A 2 mm wire rope that draws out a telescopic boom is anchored on top of the boom's outer steel tube. It runs along the tube, 33.75 mm above its flat top, and ends in an M5 threaded stud with a nut on either side of the anchor, for setting the tension. The rope pulls with up to 500 N when the drive stalls. Hoses and leads on both sides leave 50 mm of width, and a cover closes 65 mm above the tube. Damp, with some spray; 60 anchors a year.

The anchor is a short post, pulled at its head. At the foot the moment is 500 × 33.75 = 16.9 N m.

I cut it flat from 6 mm 304 and stand it across the tube, so the stud passes straight through a 5.5 mm hole and both nuts have a flat face. That bends the plate about its thin side. With a 24 mm wide foot the stress is 16,900 / (24 × 6² / 6) = 117 MPa at stall, under the yield of about 200, so a rib isn't needed.

It narrows to 16 mm at the top, 8 mm above the rope, where there is no bending. 304 welds to the tube and needs no coating.

The model, in FreeCAD:

```python
"""Rope lug.

The origin lies on the rope's axis, in the face on the rope's side; y is up, and z points away from the rope.
The tube's top is at y = -33.75.
"""

import FreeCAD as App
import Part
from FreeCAD import Vector

SLAB = 6
CLEAR = {3: 3.4, 4: 4.5, 5: 5.5, 6: 6.6, 8: 9, 10: 11, 12: 12.5, 16: 16.5, 20: 20.5, 22: 22.5}
OUTER = (60, 100)
MIDDLE = (50, 80)
TUBE_WALL = 2.5
OUTER_Y = (-1310, 86)
TUBE_GAP = (OUTER[1] - MIDDLE[1]) / 2 - TUBE_WALL
ROPE_R = 25
SHEAVE_Z = ROPE_R - TUBE_WALL - TUBE_GAP / 2
ROPE_LUG = Vector(0, OUTER_Y[0] + 70, MIDDLE[1] / 2 + SHEAVE_Z + ROPE_R)

foot = OUTER[1] / 2 - ROPE_LUG.z
corners = [Vector(12, foot, 0), Vector(8, 8, 0), Vector(-8, 8, 0), Vector(-12, foot, 0)]
part = Part.Face(Part.makePolygon(corners + corners[:1])).extrude(Vector(0, 0, SLAB))

# the two upright edges at the top
top_edges = [e for e in part.Edges
             if abs(e.CenterOfMass.z - SLAB / 2) < 1e-6 and e.CenterOfMass.y > 0]
part = part.makeFillet(4, top_edges)

part = part.cut(Part.makeCylinder(CLEAR[5] / 2, SLAB))

result = part
Part.show(result)
```
